The operator of an automation cell loads parts over a low front wall. It must keep hands out while the cell runs and let the operator see the work.

Datum: the base plate's top, on the cell's centre line, at its front edge.

- The base plate is 12 mm thick. The frame rail that it lies on stands out 8 mm in front of its edge. Upright ribs, flush with its edge, stand 274 mm each side of centre, with M3 threads at 30 and 75 mm height.
- The work plate's front edge, also flush, lies at 103 to 115 mm height.
- Side rails' inner faces: 320 mm each side.
- The shut hood's lower edge is at 187 mm, in the wall's own plane.

Gaps must stay too small for a fingertip, about 4 mm. The operator may lean a hand on the top edge with 50 N, with the hood open and everything stopped. Room at 18 to 28 °C. Five a year.

Seeing the work asks for a clear sheet, and a flat one is enough: 3 mm acrylic, laser-cut.

The height comes from the gaps. The pane runs from 11 mm below the datum, covering the base plate's edge and ending 1 mm above the frame rail, to 183 mm, 4 mm under the hood. At 636 mm wide it leaves 2 mm to each side rail.

A hand pressing inwards bends the pane over the work plate's edge, 68 mm below the top. If only 100 mm of width carries the 50 N, the stress is 6 x 50 x 68 / (100 x 3²), about 23 MPa, roughly a third of what acrylic bears.

Acrylic grows more than the aluminium behind it: over the 548 mm between screws, 10 °C makes about 0.26 mm of difference. The holes are therefore 3.8 mm for M3 screws. Large washers go under the heads, because a bare M3 head would press too hard on acrylic. Corners have a 2 mm radius.

CAD program (CadQuery, mm):

```python
"""Front pane, drawn lying flat with its origin on the datum: x runs to the right, y is height, z points out to the operator."""

import cadquery as cq

SIDES = (-1, 1)
PANE_T = 3
PLATE_T = 12
RIB_X = 274
FRONT_PANE_W, FRONT_PANE_H, FRONT_PANE_FIX = 636, 194, (30, 75)

result = (
    cq.Workplane("XY")
    .center(0, FRONT_PANE_H / 2 + 1 - PLATE_T)
    .rect(FRONT_PANE_W, FRONT_PANE_H)
    .extrude(PANE_T)
    .edges("|Z")
    .fillet(2)
    .cut(
        cq.Workplane("XY")
        .pushPoints([(s * RIB_X, z) for s in SIDES for z in FRONT_PANE_FIX])
        .circle(3.8 / 2)
        .extrude(PANE_T)
    )
)
```
